The robot's head nods on a servo with a horn at each end of its axis. The head hangs on a yoke that straddles it. On each side, fill the gap between horn and yoke. Measured from the middle along the axis, the horn's face lies at 20 mm and the yoke's inner face at 32.5.

The horn is 20.5 mm across, with four M2 threads on a 16 mm circle; the yoke has matching 2.4 mm holes. The neck's cover surrounds the axis with a 22 mm opening, through which this part turns by 30 degrees either way. The servo stalls at 4.1 N m. We use two a robot, 120 a year.

Four loose sleeves would fill the gap too, but they would tilt on M2 screws and are a nuisance to hold during assembly. One ring is stiff and goes on in one move.

It is 12.5 mm long. At 20.5 mm across it matches the horn, keeps 1 mm of metal outside the screw holes and clears the cover by 0.75 mm. The 9 mm bore leaves 2.3 mm inside them.

At stall each screw's share is 4.1 / 0.008 / 4 = 128 N, if one side takes it all. Friction between the faces has to carry it, because the screws stand loose in holes 12.5 mm long and would bend. With a coefficient of 0.15 that takes 128 / 0.15 = about 850 N of tension in each. Screws of class 12.9, tightened to 0.5 N m, give about 0.5 / (0.2 x 0.002) = 1250 N, or 600 MPa on their 2.07 mm², so the faces hold with nearly half as much again in hand.

It is turned from 6061 bar, with both faces square to the axis so that the yoke isn't forced askew, and the four 2.4 mm holes are drilled in a jig.

The model, in CadQuery:

```python
"""Horn spacer. z = 0 is the horn's face, 20 mm from the middle of the servo, and z runs outward to the yoke."""

import cadquery as cq

CLEAR = {2: 2.4, 2.5: 2.9, 3: 3.4, 4: 4.5, 5: 5.5, 6: 6.6, 8: 9, 12: 13.5}  # ISO 273, medium
SERVO = (28.5, 46.5, 34)
HORN = 20.5
HORN_THICK = 2
HORN_CIRCLE = 16
YOKE_X = 32.5

long = YOKE_X - SERVO[2] / 2 - HORN_THICK - 1

spacer = (
    cq.Workplane("XY")
    .circle(HORN / 2)
    .circle(9 / 2)
    .extrude(long)
    .edges("%CIRCLE")
    .chamfer(0.3)
    .faces(">Z")
    .workplane(origin=(0, 0, long))
    .polarArray(HORN_CIRCLE / 2, 45, 360, 4)
    .hole(CLEAR[2])
)

result = spacer
```
